An electrical cabinet of about 160 kg hangs beside a machine's frame on two level arms, clear of the floor. Measured outward from the frame post's face, its centre of mass is at 225 mm, its floor is fixed by M8 screws from inside at 140 and 340 mm, and a 50 mm square tube joining the two arm ends begins at 400 mm. A diagonal strut meets each arm's underside at 108 mm. The more heavily loaded arm carries about 1.2 kN. The frame is welded and painted, and four arms are needed a year.

The arm runs from the post to the tube that joins the ends, so it is 400 mm long, sawn square for welding at both ends. I take 50 x 50 x 4 mm tube in mild steel S235, the same height as the joining tube, which gives the cabinet one level seat.

The strut takes the load near the post, and the worst bending is where the strut meets the arm: 1.2 kN x (225 - 108) mm = 140 N m, or about 14 MPa.

The screws come from inside the cabinet, and no one can hold a nut inside a closed tube. Two 11 mm holes in the top wall, 140 and 340 mm from the post, therefore take M8 rivet nuts. They are drilled through a template once the frame is welded, so that they match the cabinet's floor.

CAD program (FreeCAD, mm):

```python
"""Cabinet arm. Its origin is at the middle of the tube, the end at x = -200 meets the post, and z is up."""

import FreeCAD as App
import Part
from FreeCAD import Vector

RIVET_NUTS = {6: (9, 13, 7), 8: (11, 16, 9)}  # hole, length as set, thread
WALL = 4
CABINET = (450, 820, 1730)
ARM_TUBE = 50
ARM_SCREWS = (140, 340)


def nut_holes(shape, spots, d):
    """Holes for rivet nuts in a tube's wall."""
    for x, y, z in spots:
        shape = shape.cut(Part.makeCylinder(RIVET_NUTS[d][0] / 2, 3 * WALL, Vector(x, y, z - 2 * WALL)))
    return shape


def rounded_bar(length, size, radius):
    """Square bar along x, about the origin, with its long edges rounded."""
    bar = Part.makeBox(length, size, size, Vector(-length / 2, -size / 2, -size / 2))
    return bar.makeFillet(radius, [e for e in bar.Edges if e.BoundBox.XLength > length / 2])


def tube(length, size, wall=WALL):
    """Hollow section along x, about the origin."""
    outside = rounded_bar(length, size, 2 * wall)
    inside = rounded_bar(length + 2 * wall, size - 2 * wall, wall)
    return outside.cut(inside)


length = CABINET[0] - ARM_TUBE
arm = tube(length, ARM_TUBE)
arm = nut_holes(arm, [(x - length / 2, 0, ARM_TUBE / 2) for x in ARM_SCREWS], 8)

result = arm
Part.show(result)
```
